- Closes the round service opening in a drone hub's roof and carries the satellite antenna's mast. 60 a year.
- Datum: centre of the opening, nose toward −y.
- Roof: opening 132 mm across, with a rebate 146 across and 0.7 deep round it for a 1 mm foam gasket.
- Six M3 standoffs end under the roof at radius 78, the first at 30°; the roof has clearance holes over them.
- Mast foot: 14 mm across, on the centre, with an M4 thread from below.
- The antenna weighs about 50 g, centred 76 mm above the hatch. A 5 g landing makes that 0.2 N m.
- The antenna also holds the drone's compass, so the hatch must always go back the same way round.
- The antenna's lead, in a 6 mm sleeve, enters at (−11, 52).
- Screw heads stand on the roof beyond radius 130.
- Used in rain, and opened for service.

A flat disc does the whole job, so it is lasered from 1.2 mm 6061-T6 and tumbled to take the edge off. The mast's 0.2 N m is small for that sheet.

The disc is 172 across. That puts the rim 8 mm outside the screws' centres at radius 78, with 6.3 mm of metal beyond their holes, and keeps well inside the roof's other screw heads. The screws stand outside the 146 rebate, so none of their holes pierces the sealed area. The hatch seats metal to metal on the roof, and the 1 mm gasket is squeezed to 0.7, or 30 per cent, however hard the screws are turned.

Two holes do lie inside the seal: the M4 clearance hole, covered by the mast foot, and the 6 mm lead hole, filled by its sleeve. The same six screws hold hatch, roof and standoffs together, so the hatch needs no threads of its own.

The screws are evenly spaced, so the hatch also goes on turned by 60° or more, and a plain disc wouldn't show the right way. The compass would then be wrong by that angle, and the drone could fly off course or out of control. So an arrow 10 mm long on its top, centred at (0, −60), points to −y, with the word NOSE behind it. Both are engraved 0.2 mm deep and not cut through, so they let no rain in. The mark doesn't stop a wrong turn, so the arrow is checked against the drone's nose before the screws go in.

The part in CadQuery (millimetres):

```python
"""Hatch."""

import cadquery as cq

ARMS = 6
HATCH_T = 1.2
PILLAR_R = 78
HATCH_D = 172
PUCK_LEAD_X = -11
HATCH_LEAD = (PUCK_LEAD_X, 52)  # the antenna's lead enters here
LEAD_D = 6
MARK_AT, MARK_DEPTH = (0, -60), 0.2
ARROW = [(0, -5), (3, -1), (1, -1), (1, 5), (-1, 5), (-1, -1), (-3, -1)]  # points to the nose
NOSE = [  # block letters, 4 wide and 5 high, that need no font
    [(0, 0), (1, 0), (1, 3), (3, 0), (4, 0), (4, 5), (3, 5), (3, 2), (1, 5), (0, 5)],
    [(0, 0), (4, 0), (4, 5), (0, 5)],
    [(0, 0), (4, 0), (4, 3), (1, 3), (1, 4), (4, 4), (4, 5), (0, 5), (0, 2), (3, 2), (3, 1), (0, 1)],
    [(0, 0), (4, 0), (4, 1), (1, 1), (1, 2), (4, 2), (4, 3), (1, 3), (1, 4), (4, 4), (4, 5), (0, 5)]]
CLEARANCE = {2: 2.4, 2.5: 2.9, 3: 3.4, 4: 4.5, 5: 5.5}


def nose_mark():
    """An arrow toward the nose with the word behind it, on the hatch's top."""
    x, y = MARK_AT
    mark = cq.Workplane("XY", origin=(x, y, HATCH_T)).polyline(ARROW).close()
    for k, letter in enumerate(NOSE):
        mark = mark.polyline([(px - 9.5 + 5 * k, py + 7) for px, py in letter]).close()
    mark = mark.moveTo(-2.5, 9.5).rect(2, 3)  # the inside of the O
    return mark.extrude(-MARK_DEPTH)


result = (
    cq.Workplane("XY")
    .circle(HATCH_D / 2)
    .extrude(HATCH_T)
    .faces(">Z")
    .workplane(origin=(0, 0, HATCH_T))
    .polarArray(PILLAR_R, 30, 360, ARMS)
    .hole(CLEARANCE[3])
    .pushPoints([(0, 0)])
    .hole(CLEARANCE[4])
    .pushPoints([HATCH_LEAD])
    .hole(LEAD_D)
    .cut(nose_mark())
)
```
